A stepper's rotor has two toothed cores on one shaft, with a ring magnet between them. Each core is 7 mm long and made of 14 sheets. We want a single sheet design for both: 84,000 a year.

From the axis: the stator bore is 16 mm, the air gap 0.05 mm, and the stator's tooth gaps are 0.55 mm wide and 0.4 deep. There must be 50 teeth, and the two cores must stand half a tooth (3.6°) apart. The shaft's seat is 9.22 mm with a flat 4.22 mm from the axis, and must drive the cores without play. A shaft collar of 10.4 mm stops the rear core. The magnet is 15 mm outside, 9.3 mm inside, and needs a flat face to bond to.

Together the cores pass 0.06 N·m to the shaft, at up to 800 rpm. Their outside is ground after fitting.

One sheet can serve both cores if its teeth are placed with care. The first tooth gap stands 1.8° from the middle of the bore's flat, a quarter of the 7.2° pitch. Turn a core over and its gaps stand 1.8° to the other side: 3.6° apart, with no second die.

The sheet is insulated electrical steel, M400-50A, 0.5 mm thick, stamped in a progressive die. The outside is stamped at 16 mm, with 50 gaps 0.45 mm deep. Grinding takes 0.05 mm off each side, which leaves 15.9 mm and gaps 0.4 mm deep that match the stator's. A sheet stamped at 15.9 mm would leave nothing to grind, and each 0.01 mm taken off a side would widen the air gap by a fifth.

The bore is 9.2 mm with its flat 4.2 mm from the axis. Both are 0.02 mm tight on the shaft, so the cores can't rock on the flat.

Four pegs, 0.2 mm high, press into pits in the next sheet. They lie 6.1 mm from the axis, which clears the shaft's collar. Only one face has pegs, so the other can lie flat on the magnet.

CAD program (CadQuery, mm):

```python
"""Rotor lamination."""

import math

import cadquery as cq

SHEET = 0.5
STATOR_BORE = 16
TOOTH_GAP, TOOTH_DEPTH = 0.55, 0.4
PEG_D, PIT_D, PEG_H = 0.91, 0.9, 0.2
ROTOR_TEETH = 50
AIR_GAP = 0.05
TOOTH_STEP = 360 / ROTOR_TEETH
ROTOR_D, ROTOR_BORE, ROTOR_FLAT = STATOR_BORE - 2 * AIR_GAP, 9.2, 4.2  # the flat, from the axis
GRIND_STOCK = 0.05  # a side; the fitted cores are ground to ROTOR_D, from which the gaps' depth counts
TOOTH_LEAD = TOOTH_STEP / 4  # from the flat; the rear core is turned over, which sets the cores half a tooth apart
ROTOR_PEGS, ROTOR_PEG_RADIUS = 4, (ROTOR_BORE / 2 + ROTOR_D / 2 - TOOTH_DEPTH) / 2


def d_hole(d, flat):
    """A round hole with one flat, which lies that far from the axis."""
    y = math.sqrt((d / 2) ** 2 - flat**2)
    return (
        cq.Workplane("XY")
        .moveTo(flat, -y)
        .lineTo(flat, y)
        .threePointArc((-d / 2, 0), (flat, -y))
        .close()
        .extrude(SHEET)
    )


def interlocked(sheet):
    """The sheet with a peg above and a pit below at each place."""
    places = (ROTOR_PEG_RADIUS, 180 / ROTOR_PEGS, 360, ROTOR_PEGS)
    pegs = cq.Workplane("XY", origin=(0, 0, SHEET)).polarArray(*places).circle(PEG_D / 2).extrude(PEG_H)
    pits = cq.Workplane("XY").polarArray(*places).circle(PIT_D / 2).extrude(PEG_H)
    return sheet.union(pegs).cut(pits)


gaps = (
    cq.Workplane("XY")
    .polarArray(ROTOR_D / 2, TOOTH_LEAD, 360, ROTOR_TEETH)
    .slot2D(2 * TOOTH_DEPTH, TOOTH_GAP)
    .extrude(SHEET)
)

sheet = (
    cq.Workplane("XY")
    .circle(ROTOR_D / 2 + GRIND_STOCK)
    .extrude(SHEET)
    .cut(d_hole(ROTOR_BORE, ROTOR_FLAT))
    .cut(gaps)
)

result = interlocked(sheet)
```
